A 3.3 kg servo motor drives a toothed belt inside a robot's elbow, and needs a mount that lets a fitter tension the belt. Measured from the motor's shaft, with the driven pulley 131.5 mm above, four M6 threads in a milled floor lie at ±38 mm across and 53.5 and 119.5 mm below. The bay is 100 mm wide and reaches from 41.5 mm above the shaft to 161 mm below. The motor has an 80 mm square flange, a 70 mm pilot and four M6 screws on a 90 mm circle, at 45 degrees. It faces the floor, and its pulley, 68 mm across, must pass through the mount. The belt pulls with up to 220 N, and the motor must be able to move 2 mm away from the driven pulley. Quantity: 500 a year.

Belt tension comes from sliding the whole motor, so the mount is a flat plate on the milled floor with slots along the belt's pull. Four slots, 6.6 mm wide and 10.6 mm long, give 2 mm of travel each way from the middle. Upward the bay's roof stops the plate after 1 mm, which slackens the belt.

All four slots lie below the motor's flange, so a straight key reaches them with the motor in place. The elbow's cable bracket, fitted later, crosses 137 mm in front of one upper screw's head: to tension the belt again, that screw takes a short L-key, or the bracket comes off first. Four M6 screws hold 220 N by friction with ease.

The plate is 10 mm thick, 96 by 172 mm, in 6061-T6. The thickness gives the motor's M6 screws room for the eight turns of thread that they use and keeps the plate stiff where it reaches past its screws. A 70 mm bore right through centres the pilot and lets the 68 mm pulley pass, so motor and pulley come out as one, once the cable bracket, 17 mm behind the motor, is off. It is milled from plate and tumbled.

CAD program (CadQuery, mm):

```python
"""Motor plate.

The floor is at x = 180 and the motor stands on the +x side; z points to the driven pulley.
The motor's shaft, from which the brief measures, is at y = 0, z = 61.46.
"""

import cadquery as cq

CLEARANCE = {3: 3.4, 4: 4.5, 5: 5.5, 6: 6.6, 8: 9, 10: 11}  # ISO 273 medium
LEAD_IN = 0.5  # the chamfer at the mouth of the seat

ELBOW_OFFSET = 193
MOTOR_4_PCD, MOTOR_4_SCREW, MOTOR_4_PILOT = 90, 6, 70
BAY_X = 180
BELT_CENTRES = 131.54
MOTOR_4_AT, MOTOR_PLATE_T = (0, ELBOW_OFFSET - BELT_CENTRES), 10
MOTOR_PLATE_Y, MOTOR_PLATE_Z, MOTOR_PLATE_R = (-48, 48), (-70, 102), 8
MOTOR_PLATE_SCREWS = [(y, z) for y in (-38, 38) for z in (8, -58)]
MOTOR_PLATE_SLOT = 4  # travel for belt tension

floor = cq.Workplane("YZ", origin=(BAY_X, 0, 0))
face = cq.Workplane("YZ", origin=(BAY_X + MOTOR_PLATE_T, 0, 0))

plate = (
    floor.center(sum(MOTOR_PLATE_Y) / 2, sum(MOTOR_PLATE_Z) / 2)
    .rect(MOTOR_PLATE_Y[1] - MOTOR_PLATE_Y[0], MOTOR_PLATE_Z[1] - MOTOR_PLATE_Z[0])
    .extrude(MOTOR_PLATE_T)
    .edges("|X")
    .fillet(MOTOR_PLATE_R)
)

# Slots for the plate's own screws
d = CLEARANCE[6]
plate = (
    plate.copyWorkplane(face)
    .pushPoints(MOTOR_PLATE_SCREWS)
    .slot2D(d + MOTOR_PLATE_SLOT, d, 90)
    .cutBlind(-MOTOR_PLATE_T)
)

# Seat for the motor's pilot
plate = (
    plate.copyWorkplane(face)
    .pushPoints([MOTOR_4_AT])
    .hole(MOTOR_4_PILOT)
    .faces(">X")
    .edges("%CIRCLE")
    .edges(cq.selectors.RadiusNthSelector(-1))
    .chamfer(LEAD_IN)
)

# Tapped holes for the motor's screws
plate = (
    plate.copyWorkplane(face)
    .center(*MOTOR_4_AT)
    .polarArray(MOTOR_4_PCD / 2, 45, 360, 4)
    .hole(MOTOR_4_SCREW)
)

result = plate
```
